This piece joins a valve needle to the rod of its air cylinder. Datum: the rod's end face, z = 0, with the needle towards −z.

The rod has an M8 thread, 12 mm deep. The needle is 3 mm across. Its tail reaches from z = −8 up to −3.4 and has a 1.9 mm cross hole at z = −5.6 for a 1.5 × 8 mm spring pin. It must float 0.3 mm sideways, because its own bush guides it.

A coil spring, 16 mm inside, slips over the piece after it is tightened. A slotted disc then goes in sideways to catch the spring: 2.5 mm thick, slot 8.2 mm wide, with a hexagonal recess 12.2 mm across flats and 1 mm deep that drops over the piece's end, level with z = −8.

The spring presses with up to 401 N, at every shot, millions of times. Shutting, air and spring push the needle with up to 870 N. Make 300 a year.

Hexagon bar, 12 mm across flats, suits both the spanner and the disc's recess. Over its corners it measures 13.9 mm, so the spring passes. The holder is sawn and turned from it, cross-drilled and blackened.

From the needle's end it has a head 1 mm thick, then an 8 mm neck 2.7 mm long. The 2.5 mm disc slides into that neck and drops over the head. The head's corners are turned to 13.2 mm.

The head is the weak place. As a full ring it bends with about 401 / (π × 8) × 1.05 / (1²/6) = 100 MPa, but the disc's slot leaves one side unloaded and raises this; my estimate is 360 MPa, still to be tested. Hence 42CrMo4, bought hardened and tempered.

The needle's socket is 3.6 mm wide and 4.6 mm deep. Its floor pushes the needle shut, so the pin, through the neck, only draws it open. Across the pin, though, the needle floats only (1.9 − 1.5) / 2 = 0.2 mm, which is 0.1 mm short. I therefore ask the needle's designer to widen its cross hole to 2.1 mm: (2.1 − 1.5) / 2 = 0.3 mm. Beside that hole 1.33 mm² of needle is left, on which shutting puts 870 / 1.33 = 650 MPa; its 420 steel, hardened, yields at about 1300 MPa. The holder keeps its 1.5 mm hole and pin, which bears 1.58 kN in double shear against the 570 N with which air draws the needle open; a 1 mm pin bears only 0.7 kN, too little for millions of shots. An M8 stud 10 mm long, with a relief at its root, lets the shoulder seat on the rod.

CAD program (build123d, mm):

```python
"""Inlet holder. Its needle end lies on z = 0 and its stud points to +z, so the rod's end face is at z = 8 here."""

from math import radians, tan
from typing import NamedTuple
from build123d import *

BACK = (0, 1, 0)
DOWN = (0, 0, -1)
LOW, HIGH = (Align.CENTER, Align.CENTER, Align.MIN), (Align.CENTER, Align.CENTER, Align.MAX)
EDGE = 0.5
RAMP = 20
POINT = 140
PITCH = {3: 0.5, 4: 0.7, 5: 0.8, 6: 1, 8: 1.25, 10: 1.5}
G18, G18_PITCH = 9.73, 0.907  # pipe thread G1/8


class Holes(NamedTuple):
    """Like holes whose mouths `at` lie in a face that looks along `way`."""
    kind: str  # drill, flat (flat-bottomed), tap, ream or bore
    at: list
    way: tuple
    d: float
    depth: float
    through: bool = False
    pitch: float = 0
    head: tuple = ()  # counterbore: diameter, depth
    point: float = POINT
    ramp: float = 0  # height of a bore's lead-in for O-rings

    @property
    def core(self):
        """Diameter and depth of the drilled hole under a thread or a reamed length."""
        if self.kind == "tap":
            return round((self.d - self.pitch) * 20) / 20, self.depth + (0 if self.through else 3 * self.pitch)
        return round(self.d - 0.2, 1), self.depth + (0 if self.through else 1)


def ramp_length(height):
    return height / tan(radians(RAMP))


def steps(*rows, inside=False):
    """Turned outline (diameter, z) through lengths (diameter, from, to, chamfer); every corner that stands out is chamfered."""
    way, points = -1 if inside else 1, []
    for k, (d, z0, z1, *edge) in enumerate(rows):
        c = edge[0] if edge else EDGE
        low, high = (c and (not 0 <= n < len(rows) or way * (d - rows[n][0]) > 2 * c) for n in (k - 1, k + 1))
        points += [(d - 2 * way * c, z0), (d, z0 + c)] if low else [(d, z0)]
        points += [(d, z1 - c), (d - 2 * way * c, z1)] if high else [(d, z1)]
    return points


LIFT = 3  # of the needle


def ring_groove(ring, z):
    """Groove for an O-ring whose middle lies at z."""
    return ring[0], round(z - 0.66 * ring[1], 2), round(z + 0.66 * ring[1], 2)


class Valve(NamedTuple):
    bore: float  # round the needle
    spring: tuple  # wire, outer diameter, active coils, free length
    piston: float  # air cylinder to ISO 21287
    side: float
    length: float
    screws: float
    rod: float
    rod_thread: int
    shoulder: float  # of the rod, drawn in
    port: tuple  # thread, pitch, depth
    port_at: tuple  # from the middle, and from each end

    @property
    def ports(self):
        """Air ports (x, z) of the cylinder: the one that opens the needle, and the one that shuts it."""
        x, z = self.port_at
        return (x, z), (-x, self.length - z)

    @property
    def rod_out(self):
        """With the needle shut; the piston then has 2 mm of its stroke left."""
        return self.shoulder + LIFT

    @property
    def holder(self):
        """Length of the needle's holder, without its stud."""
        return HOLDER_T - self.rod_out


INLET = Valve(8, (3, 22, 2.25, 21.7), 40, 54.5, 50, 38, 12, 8, 7, (G18, G18_PITCH, 7), (8, 8.2))
HOLDER_T, HOLDER_AF, HOLDER_STUD, HOLDER_HEAD, HOLDER_NECK = 18, 12, 10, (13.2, 1), (8, 3.7)  # head, over its corners, and neck: diameter, end
NEEDLE_D, NEEDLE_GRIP, NEEDLE_FLOAT = 3, 4.6, 0.3  # the needle floats in its holder, whose floor pushes it shut
PIN_Z = 2.4
SPRING_PIN_D = 1.5  # nominal diameter: that of the drilled hole
HOLDER_GROOVE = (HOLDER_NECK[0], HOLDER_HEAD[1], HOLDER_NECK[1])
HOLDER_HOLES = dict(
    socket=Holes("flat", [(0, 0, 0)], DOWN, NEEDLE_D + 2 * NEEDLE_FLOAT, NEEDLE_GRIP),
    pin=Holes("drill", [(0, HOLDER_NECK[0] / 2, PIN_Z)], BACK, SPRING_PIN_D, HOLDER_NECK[0], True))


def holder_stud(v):
    return [(v.rod_thread, v.holder)] + steps((v.rod_thread, v.holder, v.holder + HOLDER_STUD, 0.8))[2:]


def holder_relief(v):
    return v.rod_thread - 1.4 * PITCH[v.rod_thread], v.holder, v.holder + 2


def turned(outside, inside=None):
    """Revolves the section between two outlines of (diameter, z)."""
    inside = inside or [(0, outside[0][1]), (0, outside[-1][1])]
    closed = outside + inside[::-1] + ([(0, outside[0][1])] if inside[0][0] == 0 and inside[0][1] != outside[0][1] else [])
    with BuildSketch(Plane.XZ) as section:
        with BuildLine():
            Polyline(*dict.fromkeys((d / 2, z) for d, z in closed), close=True)
        make_face()
    revolve(section.sketch, axis=Axis.Z)


def grooves(*cuts, rings=()):
    for root, z0, z1 in (*cuts, *(ring_groove(*r) for r in rings)):
        with BuildSketch(Plane.XY.offset(z0)) as groove:
            Circle(root / 2 + 10)
            Circle(root / 2, mode=Mode.SUBTRACT)
        extrude(groove.sketch, amount=z1 - z0, mode=Mode.SUBTRACT)


def ramp(d, height):
    """Lead-in of a bore whose mouth is the current location."""
    Cone(d / 2, d / 2 + height, ramp_length(height), align=HIGH, mode=Mode.SUBTRACT)


def drill(holes):
    for h in holes.values():
        with Locations(*[Plane(at, z_dir=h.way) for at in h.at]):
            with Locations((0, 0, -h.depth)):
                Cylinder(h.d / 2, h.depth + h.d / 2, align=LOW, mode=Mode.SUBTRACT)
            if h.head:
                Cylinder(h.head[0] / 2, h.head[1], align=HIGH, mode=Mode.SUBTRACT)
            if h.ramp:
                ramp(h.d, h.ramp)
            elif h.kind == "bore":  # lead-in
                Cone(h.d / 2, h.d / 2 + EDGE, EDGE, align=HIGH, mode=Mode.SUBTRACT)
            if not h.through and h.kind in ("drill", "tap", "ream"):
                d, depth = (h.d, h.depth) if h.kind == "drill" else h.core
                Cylinder(d / 2, depth, align=HIGH, mode=Mode.SUBTRACT)
                with Locations((0, 0, -depth)):
                    Cone(0, d / 2, d / 2 / tan(radians(h.point / 2)), align=HIGH, mode=Mode.SUBTRACT)


def hexagon(af, z0, z1, mode=Mode.ADD):
    with BuildSketch(Plane.XY.offset(z0)) as section:
        RegularPolygon(af / 2, 6, major_radius=False)
    extrude(section.sketch, amount=z1 - z0, mode=mode)


v = INLET

with BuildPart() as body:
    hexagon(HOLDER_AF, 0, v.holder)
    turned(holder_stud(v))
    grooves((HOLDER_HEAD[0], 0, HOLDER_HEAD[1]), HOLDER_GROOVE, holder_relief(v))
    drill(HOLDER_HOLES)

result = body.part
```
